A crank in a prosthetic ankle may turn only half a turn, and it should land softly at both ends. All positions are about the crank's axis; heights are from the plate the part is fixed to.

- The crank's disc has a radius of 15 mm and a lug 6 mm wide that reaches to 25.4 mm. Disc and lug lie between 0.3 and 4.3 mm high. The lug is rounded at 2.2 mm where it joins the disc and at 1 mm on the corners of its tip.
- The lug's two end positions are exactly 180° apart.
- Behind each end position the plate has a metal post, from 18 to 24.6 mm out, which the lug would meet 10° later. The posts are as high as the lug. Their backs lie 13 mm from the diameter line through the two end positions, and their corners are rounded at 1 mm.
- Two M2.5 threads lie at 19.3 mm radius, 35° either side of the middle of the blocked half.
- A link sweeps past at 5 mm height. Within the half turn it stays 3.9 mm from the axes of the two threads, so the heads of M2.5 cap screws may stand higher.
- The crank pushes with up to 15 N·m.
- Number needed: ten a year.

What lands here is a metal lug, so I want a material that gives. The part is printed in PA12, which makes the odd outline free at ten a year and a crushed piece cheap to replace.

It is half a ring, 4.3 mm thick, with a 15.6 mm inner radius that clears the disc by 0.6 mm. Its two end faces are drawn 3 mm off the diameter line, half the lug's width, so the lug would turn exactly 180° between them if the print were true.

The lug touches over about 7.2 × 4 mm. 15 N·m at 20.8 mm radius is 720 N, or 25 MPa. The two screws shouldn't carry that, so each end wraps round its metal post with 0.1 mm of play and passes the push on to it. But a print may be 0.2 to 0.3 mm out. Where nylon is short, that and the play let the lug run up to 0.4 mm, or 1.1°, too far at each end, and the screws, with 0.2 mm of room in their holes, take the push before the posts do. So the part as drawn misses the exact half turn. It must be drawn with 0.4 mm more nylon on the end faces and on the pockets' walls. The pockets are then filed until the piece just slips over both posts. The end faces are filed until each stands 10 mm from the back of its post, with the piece pushed against the posts as the lug would push it. Between lug and post there are roughly 3 to 4 mm of nylon. If that is crushed, the post still stops the crank.

The model, in OpenSCAD:

```openscad
// Crank stop. Half a ring about +x, the middle of the blocked half. Its ends take the crank's lug at both end positions, and bear on the plate's posts.
//
// z = 0 lies 5.5 below the face of the plate that the part is fixed to.

$fn = 192;

SIDES = [-1, 1];
PARTING = 5.5;
CHEEK_R = 15;
LUG_R = 25.4;
LUG_W = 6;
LUG_ROOT_R = 2.2;
STOP_R = [15.6, 23];
STOP_FACE = 9.8;
STOP_SCREW_R = 19.3;
STOP_SCREW_ANGLE = 35;
STOP_CUSHION = 10;  // degrees of nylon before the aluminium
STOP_POST = [18, 24.6];  // the post's sides
STOP_POST_BACK = 13;  // and back

function polar(radius, angle) = radius * [cos(angle), sin(angle)];

function unit(v) = v / norm(v);

function xy(p) = [p.x, p.y];

// The points of an arc of radius r in the corner at p, between its neighbours.
function corner(before, p, after, r) =
    let (
        a = unit(before - p),
        b = unit(after - p),
        inward = unit(a + b),
        half_angle = acos(a * inward),
        centre = p + inward * r / sin(half_angle),
        middle = atan2(-inward.y, -inward.x),
        sweep = sign(cross(b, a)) * (90 - half_angle),
        steps = ceil($fn * (180 - 2 * half_angle) / 360)
    )
    [for (i = [0:steps]) centre + polar(r, middle + sweep * (2 * i / steps - 1))];

// A polygon; a third number rounds that corner.
module figure(points) {
    n = len(points);
    polygon([
        for (i = [0:n - 1])
            let (p = points[i])
            each len(p) > 2
                ? corner(xy(points[(i + n - 1) % n]), xy(p), xy(points[(i + 1) % n]), p[2])
                : [p]
    ]);
}

// The two aluminium posts behind the nylon stop, about the crank; each face lies where the lug's flank would after the cushion.
module stop_posts(more = 0) {
    function face(y) = LUG_W / 2 / cos(STOP_CUSHION) + y * tan(STOP_CUSHION) - more;
    inner = STOP_POST[0] - more;
    outer = STOP_POST[1] + more;
    back = STOP_POST_BACK + more;
    for (k = SIDES)
        offset(r = 1) offset(delta = -1)
            polygon([
                [face(inner), k * inner],
                [back, k * inner],
                [back, k * outer],
                [face(outer), k * outer]
            ]);
}

face = LUG_W / 2;
half = [
    [STOP_R[1], 10, 8],
    [STOP_POST_BACK + 2, STOP_POST[0] + 2],
    [STOP_POST_BACK - 4, STOP_POST[0] + 2],
    [face + 4.4, LUG_R - 1],
    [face, LUG_R],
    [face, CHEEK_R + LUG_ROOT_R],
    [face + LUG_ROOT_R, CHEEK_R - 1]
];
other_half = [
    for (i = [len(half) - 1:-1:0])
        let (p = half[i])
        len(p) > 2 ? [p.x, -p.y, p[2]] : [p.x, -p.y]
];

module stop() {
    translate([0, 0, PARTING])
        linear_extrude(height = STOP_FACE - PARTING)
            difference() {
                figure(concat(half, other_half));
                circle(r = STOP_R[0]);
                stop_posts(0.1);
                for (k = SIDES)
                    translate(polar(STOP_SCREW_R, k * STOP_SCREW_ANGLE))
                        circle(d = 2.9);
            }
}

stop();
```
